This is the fixed part of a drone's outrunner motor: it carries the stator and the shaft's bearings. Datum: the mounting plane, z 0, on the motor's axis, in mm.

- Seat below: M6 screws come up at (±22, ±11.5). The seat has a 28 mm hole on the axis and 18 mm holes for the leads at (±30.5, 0).
- Bearings: two 6003 (35 mm outside, 10 mm wide), from z 0 to 10 and 34 to 44, with a spacer between their outer rings.
- Stator: 100 mm bore, z 19 to 46, bonded on. Its gap to the turning magnets is 0.5 mm.
- The turning bell is 146 mm across and comes down to z 16.5.
- Loads: 440 N upward along the shaft, 25 N m of torque.
- Cooling air must pass through, in dust and spray mist.
- Quantity: 20,000 a year.

The stator and the bearings have to share one axis, because the air gap is only 0.5 mm. I cast both seats in one piece of A380, leave 0.4 mm on them and turn them to size.

A central hub holds the bearings, and a ring of 50 mm radius carries the stator on a shoulder at z 19. A thin floor and six ribs join them. Both bearings enter from below. A lip of 15 mm radius at the top of the hub overlaps the upper outer ring by 2.5 mm, and the lift presses on it: 440 N over 255 mm² is under 2 MPa. The seat's smaller hole keeps the lower ring in.

Four bosses take the M6 threads, 24.8 mm from the axis, so peak torque puts 25 / (4 × 0.0248) = 252 N on each. Eighteen cored holes outside the ring, which taper from 9.5 mm at the top to 9.2 mm below, admit air. The rim ends at z 15, 1.5 mm below the bell.

The model, in FreeCAD:

```python
"""Motor base."""

import math
import FreeCAD as App
import Part
from FreeCAD import Vector

PITCH = {3: 0.5, 4: 0.7, 5: 0.8, 6: 1.0, 8: 1.25}  # ISO 261 coarse threads
CORE = {3: 2.5, 4: 3.3, 5: 4.2, 6: 5.0, 8: 6.8}  # tap drills
PRESS = 0.02  # interference in a reamed or bored metal seat
POINT = 0.3  # height of a drill's point, in diameters
UP = Vector(0, 0, 1)
BOTH = (1, -1)


def sin(degrees):
    return math.sin(math.radians(degrees))


def cos(degrees):
    return math.cos(math.radians(degrees))


def tan(degrees):
    return math.tan(math.radians(degrees))


def rect(u0, u1, v0, v1, z):
    return Part.makePolygon([Vector(u0, v0, z), Vector(u1, v0, z), Vector(u1, v1, z), Vector(u0, v1, z), Vector(u0, v0, z)])


def grid(u, v):
    return [(a * u, b * v) for a in BOTH for b in BOTH]


def polar(radius, count, start=0):
    return [(radius * cos(start + 360 * k / count), radius * sin(start + 360 * k / count)) for k in range(count)]


def outline(corners):
    """A face in the XZ plane through corners (radius, height, corner radius)."""
    points = [Vector(c[0], 0, c[1]) for c in corners]
    bends = []
    for k, point in enumerate(points):
        radius = corners[k][2] if len(corners[k]) > 2 else 0
        if not radius:
            bends.append([point])
            continue
        back = (points[k - 1] - point).normalize()
        onward = (points[(k + 1) % len(points)] - point).normalize()
        half = back.getAngle(onward) / 2
        reach = radius / math.tan(half)
        middle = point + (back + onward).normalize() * (radius / math.sin(half) - radius)
        bends.append([point + back * reach, middle, point + onward * reach])
    edges = []
    for k, bend in enumerate(bends):
        edges.append(Part.LineSegment(bends[k - 1][-1], bend[0]).toShape())
        if len(bend) == 3:
            edges.append(Part.Arc(*bend).toShape())
    return Part.Face(Part.Wire(edges))


def pad(u0, u1, v0, v1, start, end, draft):
    """A rectangular extrusion that narrows by its draft from start to end."""
    inset = (end - start) * tan(draft)
    top = rect(u0 + inset, u1 - inset, v0 + inset, v1 - inset, end)
    return Part.makeLoft([rect(u0, u1, v0, v1, start), top], True, True)


def boss(places, d, start, end, draft):
    """Round bosses or cored holes, d across at start and narrower by the draft at end."""
    radii = [d / 2, d / 2 - abs(end - start) * tan(draft)][::1 if end > start else -1]
    return [Part.makeCone(*radii, abs(end - start), Vector(u, v, min(start, end))) for u, v in places]


def turned(profile):
    """A profile (radius, height, corner radius) revolved about the Z axis."""
    return outline(profile).revolve(Vector(0, 0, 0), UP, 360)


def tapped(at, size, length):
    r, thread = CORE[size] / 2, size / 2
    depth = length + 3 * PITCH[size]
    tool = turned([(0, 0), (thread, 0), (thread, length), (r, length), (r, depth), (0, depth + POINT * 2 * r)])
    return tool.translated(Vector(*at))


MOTOR_SCREWS, PHASE_X = grid(22, 11.5), -30.5
BELL_R = 73
STATOR_BORE = 50
STATOR_Z = 19
BEARING_D = 35
BEARING_SPAN = 44
HUB_TOP, CARRIER_TOP, BASE_RIM, BASE_LIP, LIP_R = 48, 44, 9, 15, 15
BASE_HOLES = [tapped((x, y, 0), 6, 17) for x, y in MOTOR_SCREWS]

r = (BEARING_D - PRESS) / 2
mouth = [(r, 0.5), (r + 0.5, 0)]
crest = [(STATOR_BORE, CARRIER_TOP - 0.5), (STATOR_BORE - 0.5, CARRIER_TOP)]
base = turned([(41, 0), (BELL_R - 2, BASE_RIM - 2), (BELL_R, BASE_RIM), (BELL_R, BASE_LIP),
               (BELL_R - 2.4, BASE_LIP), (BELL_R - 3, 9.6, 1),
               (STATOR_BORE + 2.4, 5.5, 1), (STATOR_BORE + 2, STATOR_Z), (STATOR_BORE, STATOR_Z), *crest,
               (STATOR_BORE - 2.5, CARRIER_TOP), (STATOR_BORE - 3.5, 3.8, 1), (41, 3), (22.5, 3, 1), (21.3, HUB_TOP, 1),
               (LIP_R - 0.2, HUB_TOP), (LIP_R, BEARING_SPAN), (r, BEARING_SPAN), *mouth])
base = base.fuse(boss(MOTOR_SCREWS, 12, 3, 14, draft=2)).removeSplitter()
ribs = []
for k in range(6):
    rib = pad(20.5, STATOR_BORE - 1.5, -1.6, 1.6, 2, 12 if k % 3 else 28, draft=1.5)
    ribs.append(rib.rotated(Vector(0, 0, 0), UP, 90 + 60 * k))
base = base.fuse(ribs).removeSplitter()
base = base.cut(boss(polar(61, 18), 10, 12, 0, draft=3))
base = base.cut(boss([(PHASE_X - 1, 0), (1 - PHASE_X, 0)], 17.2, 5, 0, draft=3))
base = base.cut(BASE_HOLES)

result = base.removeSplitter()
Part.show(result)
```
